- Watertight cover for two circuit boards on a tank crawler's deck; 12 a year.
- Origin: middle of the open underside. x runs lengthwise, y toward the machine's centre line, z up.
- A flat base plate, 324 x 118 mm, closes it from below. A strip 21 mm wide along the plate's +y edge must stay free.
- Boards: 56 x 44 mm, hung from the roof at x = -80 and x = 80 on 6 mm standoffs, with holes 49 x 37 mm apart. With headers they hang 17.4 mm below their mounting face, and wires need 5 mm more.
- Four M12 x 1 bulkhead connectors: one on the +y side at x = 135, one on the +x end at y = 4, in line with a board's side header, two on the -x end at y = ±20.
- 2 m of alkaline water outside; the boards give off heat.

One block of 6061, milled from plate, has no joint but the one below and leads heat into its roof. It stands 33 mm high.

It is coated all over with electroless nickel, 0.025 mm thick. Bare metal won't do: above about pH 9 alkaline water dissolves aluminium's oxide film and then eats the metal, seal face and thin roof included. The threads are tapped 4 x 0.025 = 0.1 mm oversize to make room for the coat. A scratch through it lets the water at the metal, so the housing is looked over after each job. The base plate is 6061 too and carries the other face of the seal, so its designer is asked for the same coat and oversize threads.

The pocket is 23.5 mm deep to the board faces, which leaves 6.1 mm for wires. Four ribs 10 mm wide carry the standoffs. There the roof is 9.5 mm thick, so the M3 threads end blind and can't leak. Between the ribs it is thinned to 3.5 mm. At 2 m depth that sees about 0.5 x 0.02 x (78 / 3.5)² = 5 MPa.

Walls are 9.5 mm thick. From inside they hold 1 mm of land, a 2 mm groove for 1.5 mm cord, and twelve M3 screws outside the seal. The same thickness gives the connectors their thread.

CAD program (build123d, mm):

```python
"""Far housing. Electroless nickel all over, 0.025 thick; the threads are tapped 0.1 oversize to make room for it."""

from build123d import *

PITCH = {1.6: 0.35, 2.5: 0.45, 3: 0.5, 4: 0.7, 5: 0.8, 6: 1, 8: 1.25, 10: 1.5}
GROOVE_W = 2
GROOVE_DEEP = 1.15
GROOVE_LAND = 1
SOCKET_THREAD = 12
TETHER_THREAD = 16  # not used on this housing
HOUSE_L = 324
HOUSE_W = 97
HOUSE_H = 33
HOUSE_EDGE = 6
HOUSE_WALL = 9.5
HOUSE_ROOF = 3.5
HOUSE_PAD = 6
HOUSE_SIDE_SCREWS = [(x, y * (HOUSE_W / 2 - 4)) for x in (-145, -80, 0, 80, 145) for y in (-1, 1)]
HOUSE_END_SCREWS = [(x * (HOUSE_L / 2 - 4), 0) for x in (-1, 1)]
FUSE_BOARD_AT = 80
FAR_BOARD_AT = -80
RIB_W = 10
DRIVE_HOLES = (49, 37)
FUSE_LINK_Y = -4
PORT_Z, TETHER_PORT_Z = 16, 15
FAR_PORTS = {"trunk": ("+Y", 135), "link": ("+X", -FUSE_LINK_Y), "track": ("-X", 20), "mast": ("-X", -20)}
SIDES = {"+X": (1, 0, 0), "-X": (-1, 0, 0), "+Y": (0, 1, 0), "-Y": (0, -1, 0), "+Z": (0, 0, 1), "-Z": (0, 0, -1)}
CUT = Mode.SUBTRACT


def corners_of(size, about=(0, 0)):
    return [(about[0] + x * size[0] / 2, about[1] + y * size[1] / 2) for x in (-1, 1) for y in (-1, 1)]


def on_side(side, at, spots):
    """Places on the face that looks toward side, each with z out of the metal. A spot gives the two other coordinates."""
    k = "XYZ".index(side[1])
    return [Plane((*spot[:k], at, *spot[k:]), z_dir=SIDES[side]).location for spot in spots]


def outline(*corners):
    """A sketch through corners (x, y), or (x, y, radius) where they are rounded."""
    area = sum(a[0] * b[1] - a[1] * b[0] for a, b in zip(corners, corners[1:] + corners[:1]))
    with BuildSketch() as flat:
        Polygon(*[c[:2] for c in corners[:: 1 if area > 0 else -1]], align=None)
        for x, y, *r in corners:
            if r and r[0]:
                fillet(flat.vertices().sort_by_distance((x, y, 0))[0], r[0])
    return flat.sketch


def panel(x0, x1, y0, y1, r=0):
    return outline((x0, y0, r), (x1, y0, r), (x1, y1, r), (x0, y1, r))


def slab(sketch, z0, z1, mode=Mode.ADD, on=Plane.XY):
    """Extrudes a sketch from z0 to z1 above a plane."""
    extrude(on.offset(z0) * sketch, amount=z1 - z0, dir=on.z_dir, mode=mode)


def half_section(outer, inner=None):
    """Half of a round piece from points (diameter, z), both lists rising in z. A third number is a chamfer; ("arc", radius) bulges to the next point."""
    path = [*outer, *(inner or [(0, outer[0][1]), (0, outer[-1][1])])[::-1]]
    points, arcs = [], {}
    for k, p in enumerate(path):
        if p[0] == "arc":
            arcs[len(points)] = p[1]
            continue
        here = Vector(p[0] / 2, p[1])
        if len(p) > 2:
            points += [here + (Vector(q[0] / 2, q[1]) - here).normalized() * p[2] for q in (path[k - 1], path[(k + 1) % len(path)])]
        else:
            points.append(here)
    with BuildSketch() as flat:
        with BuildLine():
            for k, b in enumerate(points):
                if (b - points[k - 1]).length > 1e-6:
                    RadiusArc(points[k - 1], b, -arcs[k]) if k in arcs else Line(points[k - 1], b)
        make_face()
    return flat.sketch


def spun(outer, inner=None, mode=Mode.ADD):
    revolve(Plane.XZ * half_section(outer, inner), Axis.Z, mode=mode)


def hole(side, at, spots, d, depth, thread=0, pitch=0, sink=0, fit=False):
    """Holes from a face. thread: tapped so deep; sink: the mouth's countersink or lead-in; fit: reamed or bored to H7."""
    core = d - (pitch or PITCH[d]) if 0 < thread < depth else d
    mouth = [(d, (d - sink) / 2), (sink, 0)] if sink else [(d, 0)]
    with BuildPart(mode=Mode.PRIVATE) as tool:
        spun([(core, -depth), *([(core, -thread), (d, -thread)] if core < d else []), *mouth])
    add([place * tool.part for place in on_side(side, at, spots)], mode=CUT)


def tapped(side, at, spots, m, grip):
    """Blind threads for screws that enter by grip."""
    thread = round(grip + 1.5 * PITCH[m] + 0.1, 1)
    hole(side, at, spots, m, round(thread + 1.5 * PITCH[m] + 0.15, 1), thread)


def tapped_through(side, at, spots, m, depth, pitch=0):
    hole(side, at, spots, m, depth, depth, pitch)


def grown(sketch, by):
    with BuildSketch() as flat:
        add(sketch)
        offset(amount=by)
    return flat.sketch


def seal_groove(room, z, down=1):
    """The O-ring's groove round a pocket, in the face at z."""
    with BuildSketch() as ring:
        add(grown(room, GROOVE_LAND + GROOVE_W))
        add(grown(room, GROOVE_LAND), mode=CUT)
    slab(ring.sketch, z, z - down * GROOVE_DEEP, CUT)


def bays(x0, x1, y0, y1, boards, r):
    """The floor of a pocket, in bays that leave two ribs for the standoffs of each drive board."""
    ribs = [at + s * DRIVE_HOLES[0] / 2 for at in boards for s in (-1, 1)]
    ends = zip([x0] + [x + RIB_W / 2 for x in ribs], [x - RIB_W / 2 for x in ribs] + [x1])
    return [panel(p, q, y0, y1, r) for p, q in ends if q - p > 2 * r]


def house_room():
    return panel(HOUSE_WALL - HOUSE_L / 2, HOUSE_L / 2 - HOUSE_WALL, HOUSE_WALL - HOUSE_W / 2, HOUSE_W / 2 - HOUSE_WALL, 9)


HOUSE_PAD_Z, HOUSE_IN = HOUSE_H - HOUSE_ROOF - HOUSE_PAD, (HOUSE_L / 2 - HOUSE_WALL, HOUSE_W / 2 - HOUSE_WALL)
HOUSE_FACES = {"+Y": HOUSE_W / 2, "+X": HOUSE_L / 2, "-X": -HOUSE_L / 2}


def port(key):
    """Its socket's name, thread and height. Tether, track motors and the 24 V bus each have their own size or coding."""
    if key == "tether":
        return "Tether socket", TETHER_THREAD, TETHER_PORT_Z
    return "Motor socket" if key == "track" else "Bulkhead socket", SOCKET_THREAD, PORT_Z


def housing_shell(roof_bays, boards, ports):
    with BuildPart() as shell:
        slab(panel(-HOUSE_L / 2, HOUSE_L / 2, -HOUSE_W / 2, HOUSE_W / 2, 8), 0, HOUSE_H)
        fillet(shell.edges().group_by(Axis.Z)[-1], HOUSE_EDGE)
        slab(house_room(), 0, HOUSE_PAD_Z, CUT)
        for bay in roof_bays:
            slab(bay, 0, HOUSE_H - HOUSE_ROOF, CUT)
        seal_groove(house_room(), 0, -1)
        tapped("-Z", 0, HOUSE_SIDE_SCREWS + HOUSE_END_SCREWS, 3, 7)
        tapped("-Z", HOUSE_PAD_Z, boards, 3, 6)
        for key, (side, along) in ports.items():
            _, m, z = port(key)
            tapped_through(side, HOUSE_FACES[side], [(along, z)], m, HOUSE_WALL, 1)
    return shell.part


(x, y), boards = HOUSE_IN, (FAR_BOARD_AT, FUSE_BOARD_AT)

result = housing_shell(bays(-x, x, -y, y, boards, 9), [spot for at in boards for spot in corners_of(DRIVE_HOLES, (at, 0))], FAR_PORTS)
```
